- Hangs a filter-regulator, with a lubricator coupled to it, on the side of a press arm.
- Datum: the arm's upright flank and its top edge.
- Arm: two M5 threads, 30 mm apart on a level line, 7 mm below the top edge.
- Regulator: an M30 × 1.5 neck points up, 24 mm out from the flank and midway between the two M5 threads. The shoulder under the neck lies 20 mm below the arm's top edge.
- The neck's thread is 10 mm long. A panel nut, 36 mm across and 5 thick, clamps from above.
- The bracket must not stand above the arm's top.
- Worst load: a knock of 100 N, straight out from the arm, on the bowl's foot, 81 mm below the regulator's shoulder.
- Oily workshop air. 3,000 a year.

One bend does the whole job: an upright against the arm and a shelf for the regulator's neck. The bracket is S235, 3 mm thick and 42 wide, laser-cut, bent and zinc plated. The upright is 19 high, so it ends 1 mm below the arm's top.

The knock decides the thickness. Just under the screw heads the lever is 90 mm, and 100 × 90 / (42 × 3² / 6) gives 143 MPa, against a yield of 235.

The shelf is 44 long with a 30.5 hole. With an inside bend radius of 3, the flat begins 6 mm from the arm, exactly where the panel nut's edge comes. The big hole starts less than 3 mm beyond the bend and would be pulled out of round, so the holes are made after bending. The shelf leaves the nut its full 5 mm of thread.

The part in FreeCAD (millimetres):

```python
"""Air bracket. x = 0 is the arm's flank, and +x points away from the arm.
z = 0 is the shelf's underside, 20 mm below the arm's top edge."""

import math

import FreeCAD as App
import Part
from FreeCAD import Vector

M5_HOLE = 5.5
ARM_W = 96
AIR_X = -72
AIR_Z = 205
AIR_HEAD_TOP = 14
BRACKET_T, BRACKET_R = 3, 3
AIR_BRACKET_W, AIR_BRACKET_L, AIR_BRACKET_H, BONNET_HOLE = 42, 44, 19, 30.5
AIR_BRACKET_REACH, AIR_BRACKET_Z = -AIR_X - ARM_W / 2, AIR_Z + AIR_HEAD_TOP
AIR_SCREW_PITCH, AIR_SCREW_Z = 30, 232
RIGHT = Vector(1, 0, 0)
UP = Vector(0, 0, 1)


def drill(shape, d, origin, way, depth):
    return shape.cut(Part.makeCylinder(d / 2, depth, origin, way))


def round_corners(shape, x=None, z=None, width=0):
    """Round the strip's two corners at the end given by x or z."""
    edges = []
    for e in shape.Edges:
        c = e.CenterOfMass
        at_end = abs(c.x - x) < 1e-3 if x is not None else abs(c.z - z) < 1e-3
        if at_end and abs(abs(c.y) - width / 2) < 1e-3:
            edges.append(e)
    return shape.makeFillet(BRACKET_R, edges)


def angle_strip(foot, upright, width):
    """Bent strip: the foot lies on z = 0 along +x, and the upright's outer face is x = 0."""
    t = BRACKET_T

    def point(x, z):
        return Vector(x, -width / 2, z)

    # Both bends are centred on (2 * t, 2 * t)
    inner = 2 * t - t * math.sqrt(0.5)
    outer = 2 * t - 2 * t * math.sqrt(0.5)
    section = Part.Wire([
        Part.LineSegment(point(2 * t, 0), point(foot, 0)).toShape(),
        Part.LineSegment(point(foot, 0), point(foot, t)).toShape(),
        Part.LineSegment(point(foot, t), point(2 * t, t)).toShape(),
        Part.Arc(point(2 * t, t), point(inner, inner), point(t, 2 * t)).toShape(),
        Part.LineSegment(point(t, 2 * t), point(t, upright)).toShape(),
        Part.LineSegment(point(t, upright), point(0, upright)).toShape(),
        Part.LineSegment(point(0, upright), point(0, 2 * t)).toShape(),
        Part.Arc(point(0, 2 * t), point(outer, outer), point(2 * t, 0)).toShape(),
    ])
    strip = Part.Face(section).extrude(Vector(0, width, 0))
    return round_corners(strip, x=foot, width=width)


part = angle_strip(AIR_BRACKET_L, AIR_BRACKET_H, AIR_BRACKET_W)
part = round_corners(part, z=AIR_BRACKET_H, width=AIR_BRACKET_W)
part = drill(part, BONNET_HOLE, Vector(AIR_BRACKET_REACH, 0, 0), UP, BRACKET_T)
for y in (-AIR_SCREW_PITCH / 2, AIR_SCREW_PITCH / 2):
    part = drill(part, M5_HOLE, Vector(0, y, AIR_SCREW_Z - AIR_BRACKET_Z), RIGHT, BRACKET_T)

result = part
Part.show(result)
```
